- Closes a 25 kg benchtop PCR instrument from below. Spilled liquid drips into it at x ±138 and must get out underneath.
- Datum (mm): x from the mid-plane, y rearward from the sample block's centre, z up from the bench.
- Four rubber feet at x ±100, y 0 and 376, tops at z 15. Their M4 screws pass up into the chassis, whose underside lies at z 38 and which bears on this part.
- Side shells: lower edge z 51 from y 46 to 345, then climbing to z 128 at y 392. Ahead of y 46 it falls to z 33 at y 8 and z 29 at y -130. Their inner faces stand 150 from the mid-plane at z 51 and 162 at z 160; their rear wall is at y 413 inside.
- Rear panel: lower edge z 34, y 411 to 413.
- Wiped with 70% ethanol.
- 1,500 a year.

The weight should go straight from chassis to feet, and liquid should find a way out. An injection-moulded PC-ABS V0 tray with 3 mm walls can do both in one piece.

- Four hollow posts stand over the feet and reach z 38. Each carries 25 x 9.81 / 4 = 61 N on about 58 mm² of end face, or 1.1 MPa, so the floor itself is not bent by the weight.
- The rim stands at z 57 along the sides, 6 mm above the shells' lower edge and 0.5 mm inside them, and climbs with that edge at the rear. The joint is therefore lapped.
- Drips at x 138 land about 10 mm inside the rim. Two 6 mm drains at x ±60, y 110 lead out below. The floor sweeps up ahead of y -20, so liquid there runs back.
- On a level floor about 3 mm of liquid would stand, and a small spill would never reach the drains, 78 mm inboard of the drips. From y -20 to the rear the floor is therefore dished toward them at a 3 mm wall, 5 mm deep at the drains. That is a fall of 1 in 58 from y 388, and leaves 10 mm above the bench. A few drops still cling to the floor and dry there. Round each foot the floor stays level, which keeps the seats of the feet at z 15.
- The sides lean outward toward the rim, which lets the tray leave the mould without slides.
- Seven notches are cut in each rising rear edge. They lie wholly behind the side shells, at least 5 mm above their lower edge and 0.5 mm from their inner faces, so they pass hardly any air and must not be counted as vents.

The model, in FreeCAD:

```python
"""Tray."""

import math
import FreeCAD as App
import Part
from FreeCAD import Vector

WALL = 3
WAIST, REAR = 160, 416  # height of the widest line; rear face
SHELL = 165, (150.5, 344.5), 356, 38, (143, 11.5), 33.5
REAR_ROUND, REAR_RIM = 28, 22
ROCKER_Y, ROCKER_R = -20, 420  # the underside sweeps up toward the chin
TRAY_INSET, TRAY_TOP = 3.5, [(REAR, 140), (386, 134)]
DRAINS = [(-60, 110), (60, 110)]
DISH = 117, -19.5, 387.5  # half width, front and rear of the dished floor, just inside the level one
DISH_STEP, DISH_DEPTH = 0.2, 5  # a clean edge, where the slope would fade out; depth at the drains
FLOOR_Z = 38
FEET = [(x, y) for x in (-100, 100) for y in (0, 376)]
FOOT_H = 15
SEAT_R = 11  # level seats for the 20 mm feet


def arc(centre, a, b):
    """The short arc about centre from a to b."""
    middle = ((a + b) * 0.5 - centre).normalize() * (a - centre).Length
    return Part.Arc(a, centre + middle, b).toShape()


def section(y, inset=0):
    """Barrel sides, crowned top and round corners, seen from the front."""
    half, (sx, sz), crown, shoulder_r, (hx, hz), hip_r = SHELL
    upper_r = ((half - sx) ** 2 + (sz - WAIST) ** 2) / (2 * (half - sx))
    lower_r = ((half - hx) ** 2 + (WAIST - hz) ** 2) / (2 * (half - hx))
    crown_r = (sx ** 2 + (crown - sz) ** 2) / (2 * (crown - sz))
    upper = Vector(half - upper_r, y, WAIST)
    lower = Vector(half - lower_r, y, WAIST)
    top = Vector(0, y, crown - crown_r)

    # centres of the round corners, tangent to the arcs on both sides
    across = top - upper
    reach = upper_r - shoulder_r
    along = (across.Length ** 2 + reach ** 2 - (crown_r - shoulder_r) ** 2) / (2 * across.Length)
    across.normalize()
    shoulder = upper + across * along + Vector(-across.z, 0, across.x) * math.sqrt(reach ** 2 - along ** 2)
    hip_x = lower.x + math.sqrt((lower_r - hip_r) ** 2 - (WAIST - hz - hip_r) ** 2)
    hip = Vector(hip_x, y, hz + hip_r)

    # concentric arcs
    waist = Vector(half - inset, y, WAIST)
    a = shoulder + (shoulder - top).normalize() * (shoulder_r - inset)
    b = shoulder + (shoulder - upper).normalize() * (shoulder_r - inset)
    c = hip + (hip - lower).normalize() * (hip_r - inset)
    d = hip - Vector(0, 0, hip_r - inset)
    right = [arc(shoulder, a, b), arc(upper, b, waist), arc(lower, waist, c), arc(hip, c, d)]
    left = [e.mirror(Vector(0, 0, 0), Vector(1, 0, 0)) for e in reversed(right)]
    bottom = Part.LineSegment(d, Vector(-d.x, y, d.z)).toShape()
    roof = arc(top, Vector(-a.x, y, a.z), a)
    return Part.Face(Part.Wire(right + [bottom] + left + [roof]))


def tunnel(inset, start, end=REAR + 40):
    return section(start, inset).extrude(Vector(0, end - start, 0))


def hull(inset):
    """The outer form that the side shells and the tray share, moved in by the inset."""
    rear = REAR - inset
    body = tunnel(inset, ROCKER_Y, rear)
    rim = [e for e in body.Edges if e.CenterOfMass.y > rear - 0.01]
    body = body.makeFillet(REAR_ROUND - inset, rim)
    chin = section(ROCKER_Y, inset).revolve(Vector(0, ROCKER_Y, ROCKER_R), Vector(-1, 0, 0), 26)
    return body.fuse(chin).removeSplitter()


def side_prism(points):
    """Prism across the full width from (y, z) points."""
    corners = [Vector(-170, y, z) for y, z in points]
    return Part.Face(Part.makePolygon(corners + corners[:1])).extrude(Vector(340, 0, 0))


def dish(floor, seat_r):
    """What lowers a level floor toward the drains; round the feet it stays level."""
    half, front, back = DISH
    x, y = DRAINS[1]
    edge, low = floor - DISH_STEP, floor - DISH_DEPTH
    points = [(half, edge), (x, low), (0, edge), (-x, low), (-half, edge), (-half, floor + 2), (half, floor + 2)]
    corners = [Vector(px, front - 1, pz) for px, pz in points]
    across = Part.Face(Part.makePolygon(corners + corners[:1])).extrude(Vector(0, back - front + 2, 0))
    body = side_prism([(front, edge), (y, low), (back, edge), (back, floor + 1), (front, floor + 1)]).common(across)
    for fx, fy in FEET:
        body = body.cut(Part.makeCone(seat_r + 0.1, seat_r, 8, Vector(fx, fy, floor - 6)))
    return body


def make_tray():
    tray = hull(TRAY_INSET).cut(hull(TRAY_INSET + WALL))
    tray = tray.cut(tunnel(REAR_RIM, REAR - 15))
    tray = tray.fuse(dish(FOOT_H, SEAT_R)).cut(dish(FOOT_H + WALL, SEAT_R + WALL))

    profile = side_prism([(-122, 0), (REAR, 0), *TRAY_TOP, (340, 57), (42, 57), (4, 39), (-70, 36), (-121, 29)])
    slant = 14 / math.tan(math.radians(88))
    wide, narrow = 3.4 / 2, 3.4 / 2 - slant
    for k in range(7):  # notches in the rising rear edges, hidden behind the side shells
        y, z = 349 + 5 * k, 72 + 8.4 * k
        notch = side_prism([(y - narrow, z - 7), (y + narrow, z - 7), (y + wide, z + 7), (y - wide, z + 7)])
        profile = profile.cut(notch)
    tray = tray.common(profile)

    for x, y in FEET:  # the chassis stands on four posts over the feet
        tray = tray.fuse(Part.makeCone(5.3, 5, FLOOR_Z - FOOT_H - 1, Vector(x, y, FOOT_H + 1)))
        tray = tray.cut(Part.makeCone(2.3, 2.55, FLOOR_Z - FOOT_H, Vector(x, y, FOOT_H)))
    for x, y in DRAINS:
        tray = tray.cut(Part.makeCone(3, 3.1, WALL + 2, Vector(x, y, FOOT_H - DISH_DEPTH - 1)))
    return tray.removeSplitter()


result = make_tray()
Part.show(result)
```
